This is the hand grip of a door-mounted main switch: it turns a stem clockwise through 90° to ON, points to nine o'clock in OFF, takes 4 N m against its end stops, and lets 5 to 8 mm padlock shackles lock it in OFF; 100,000 a year are needed for hosed-down doors. Heights are from the door face and angles anticlockwise from three o'clock: the stem is 10 mm round with 7.4 mm flats, which face three and nine o'clock in OFF, from 11.8 to 25 mm, and takes a 2.9 mm screw whose 5.5 mm head seats at 26.7; two fixed stops, 15.3 to 17.3 mm from the axis and 10.5 high, fill 120 to 180° and 300 to 360°. They stand in a well 35.4 mm across with its floor at 5.9; outside it the fixed plate stands to 8.5, and round the stem a fixed nose, 18.2 mm across at its foot and 16.2 at its tip, stands to 11.9. The surrounding collar has a 60.9 mm bore up to 23.2 mm, a 57.5 mm bore below 21.8, and shackle openings up to 19.5 high at 45, 150 and 290°; a 7 mm cap with two snap legs covers the screw, and nothing may stand above 40 mm.

The grip has to carry torque, line up three openings and stay inside a collar, so I make it a dish with a blade across it, moulded in one piece. Glass-filled nylon carries the stop load.

- **Stops:** two ribs 1.2 mm thick, spanning 30° at 16.3 mm radius, hang down to 7 mm. They overlap the fixed stops by 3.5 mm. At 4 N m each takes 123 N, or 29 MPa.
- **Openings:** the dish floor lies at 10.5 mm at its edge, which leaves 9 mm of height for an 8 mm shackle. The openings are arched with 3 mm corners.
- **Blade:** it stands to 36 mm, is 11 mm wide across its top at the axis, and tapers to the pointer. It is hollow from behind on both sides of the hub, with walls near 2 mm, so it does not sink there. The hub itself is some 4 mm thick beside the stem and can sink on the blade's flanks, so the gate belongs at the hub. A rib ties its tail.
- **Tooling:** cavity and core meet in the shackle openings, so these need no slides.

The model, in build123d:

```python
"""Handle."""

from build123d import *

DRAFT, ROUND_DRAFT = 0.5, 0.75
PLAY = 0.2  # a side, between mouldings that run on each other
FIT = 0.1  # a side, between mouldings that nest
WALL = 1.5
RIB = 1.2
CUT, KEEP = Mode.SUBTRACT, Mode.INTERSECT
PLATE = 64
FRONT_WALL = 2
LOCK_ANGLES = (45, 150, 290)
SPARE_ANGLE = 253
WINDOW_W = 8.5
WINDOW_TOP = 19.5
DISH_R, DISH_BORE_R, RIM_R, RIM_Z, RIM_TOP = 28.5, 27, 30, 22, 23.8
RIM_EDGE = 0.3
RIM_BEVEL = 0.4
ARCH_R = 3
FLOOR_Z, FLOOR_RISE, FLOOR_T, NOTCH_W, NOTCH_R = 10.5, 4.5, 1.6, 10.5, 27.5
BLADE_TOP = 36
BLADE_CROWN = (-16.8, 5.5, 32.3, 2.5)  # x of the point, half width at the axis, x and half width of the tail
BLADE_ROOT = (-23, 9.5, 32.6, 5.8)
HOLLOW_CROWN, HOLLOW_ROOT = (-13, 3.7, 30.3, 0.9), (-19.5, 7.4, 30.8, 4)
CAP_D = 7.2
CAP_T = 1.2
LEG_W = 2
LEG_Y = 2.85
LEG_L = 5.5
LEG_BARB = 0.6
HUB_W, HUB_Z, STEM_TOP, SCREW_SEAT = 11.2, 12, 25, 26.7
STOP_R = 16.3
STOP_SPAN = 30
STOP_Z = 7
NECK_D = 10
NECK_FLATS = 7.4
HANDLE_SCREW_D = 2.9
THROW = 90


def level(z):
    return Plane.XY.offset(z)


def drafted(amount, mode=Mode.ADD, angle=DRAFT):
    """Extrudes the last sketch along z, its walls leaning in by the mould's draft."""
    for solid in extrude(amount=amount, dir=(0, 0, 1), mode=Mode.PRIVATE).solids():
        root, *walls, _ = solid.faces().sort_by(Axis.Z, reverse=amount < 0)
        add(solid.draft(walls, Plane(root.center(), z_dir=(0, 0, amount)), angle), mode=mode)


def radial(angle):
    """Sketch plane that faces outward at this angle; its y is the switch's axis."""
    return Plane.YZ.rotated((0, 0, angle))


def sector(radius, start, end, bore=0):
    with BuildSketch() as sketch:
        with BuildLine():
            arc = CenterArc((0, 0), radius, start, end - start)
            Polyline(arc @ 1, (0, 0), arc @ 0)
        make_face()
        if bore:
            Circle(bore, mode=CUT)
    return sketch.sketch


def pointer(point, half, tail, tail_half):
    """Outline of the handle's blade."""
    with BuildSketch() as sketch:
        with BuildLine():
            flank = Line((tail, tail_half), (0, half))
            TangentArc(flank @ 1, (point, 0.3), tangent=flank % 1)
            mirror(about=Plane.XZ)
            Line((point, 0.3), (point, -0.3))
            Line((tail, tail_half), (tail, -tail_half))
        make_face()
        fillet(sketch.vertices().group_by(Axis.X)[-1], 0.6)
    return sketch.sketch


def two_flats(d, flats, play=0):
    with BuildSketch() as sketch:
        Circle(d / 2 + play)
        Rectangle(flats + 2 * play, 2 * d, mode=KEEP)
    return sketch.sketch


def dome(z):
    """All that lies behind the dish's floor, whose edge is at z."""
    with BuildPart() as room:
        with BuildSketch(Plane.XZ):
            with BuildLine():
                TangentArc((0, z + FLOOR_RISE), (DISH_BORE_R, z), tangent=(1, 0))
                Polyline((DISH_BORE_R, z), (PLATE, z), (PLATE, 0), (0, 0), (0, z + FLOOR_RISE))
            make_face()
        revolve()
    return room.part


def cap_windows():
    """The ways from the stem's socket to the ledges on which the cap catches."""
    with BuildPart() as windows:
        with BuildSketch(level(STEM_TOP)), GridLocations(0, 2 * (LEG_Y + LEG_BARB), 1, 2):
            Rectangle(LEG_W + 1, 1.6)
        drafted(BLADE_TOP - LEG_L + FIT - STEM_TOP)
    return windows.part


back = FLOOR_Z - FLOOR_T
with BuildPart() as blade:
    for z, outline in ((back, BLADE_ROOT), (BLADE_TOP, BLADE_CROWN)):
        with BuildSketch(level(z)):
            add(pointer(*outline))
    loft()
    fillet(blade.edges().group_by(Axis.Z)[-1], 0.25)
    # The tail clears the collar
    with BuildSketch():
        Circle(PLATE)
        Circle(NOTCH_R + PLAY, mode=CUT)
    extrude(amount=RIM_TOP - RIM_EDGE, mode=CUT)
with BuildPart() as dish:
    with BuildSketch(level(RIM_TOP)):
        Circle(DISH_BORE_R)
    drafted(FLOOR_Z - RIM_TOP, angle=2)
    with BuildSketch(level(RIM_TOP)):
        Circle(DISH_BORE_R + RIM_BEVEL)
    extrude(amount=-1, taper=45)
    with BuildSketch(level(RIM_TOP)):
        for angle in (*LOCK_ANGLES, SPARE_ANGLE):
            with PolarLocations(DISH_BORE_R, 1, angle):
                Rectangle(4, NOTCH_W)
        Circle(NOTCH_R, mode=KEEP)
    drafted(FLOOR_Z - RIM_TOP)
    add(dome(FLOOR_Z), mode=CUT)
with BuildPart() as handle:
    with BuildSketch(level(RIM_Z)):
        Circle(RIM_R)
    extrude(amount=RIM_TOP - RIM_Z)
    fillet(handle.edges().group_by(Axis.Z)[-1], RIM_EDGE - 0.05)
    with BuildSketch(level(RIM_Z)):
        Circle(DISH_R)
    drafted(back - RIM_Z, angle=1)
    add(dish.part, mode=CUT)
    add(blade.part)
    add(dome(back), mode=CUT)
    # Arched shackle openings
    for angle in LOCK_ANGLES:
        with BuildSketch(radial(angle).offset(RIM_R)) as arch:
            Trapezoid(WINDOW_W + 1, WINDOW_TOP, 90 - 2 * DRAFT, align=(Align.CENTER, Align.MIN))
            fillet(arch.vertices().group_by(Axis.Y)[-1], ARCH_R)
        extrude(amount=DISH_BORE_R - 1.2 - RIM_R, mode=CUT)
    # The blade is hollow on both sides of the hub, and a rib ties its tail
    with BuildPart(mode=CUT):
        for z, outline in ((back, HOLLOW_ROOT), (BLADE_TOP - FRONT_WALL, HOLLOW_CROWN)):
            with BuildSketch(level(z)):
                add(pointer(*outline))
        loft()
        with BuildSketch(level(BLADE_TOP)):
            Rectangle(HUB_W, PLATE)
            with Locations((NOTCH_R, 0)):
                Rectangle(WALL, PLATE)
        drafted(-BLADE_TOP, CUT)
    with BuildSketch(level(back + FLOOR_RISE)):
        add(two_flats(NECK_D, NECK_FLATS, WALL))
    drafted(HUB_Z - back - FLOOR_RISE)
    # Two ribs meet the fixed stops in OFF and ON
    with BuildSketch(level(STOP_Z)), PolarLocations(0, 2):
        add(sector(STOP_R + RIB / 2, THROW, THROW + STOP_SPAN, STOP_R - RIB / 2))
    drafted(HUB_Z + 0.5 - STOP_Z, angle=-DRAFT)
    with BuildSketch(level(HUB_Z)):
        add(two_flats(NECK_D, NECK_FLATS, FIT / 2))
    drafted(STEM_TOP - HUB_Z, CUT, ROUND_DRAFT)
    with BuildSketch(level(BLADE_TOP)):
        Circle(CAP_D / 2 - 0.4)
    drafted(SCREW_SEAT - BLADE_TOP, CUT, 1)
    with Locations(level(BLADE_TOP)):
        CounterBoreHole(HANDLE_SCREW_D / 2 + PLAY, CAP_D / 2, CAP_T)
    add(cap_windows(), mode=CUT)

result = handle.part
```
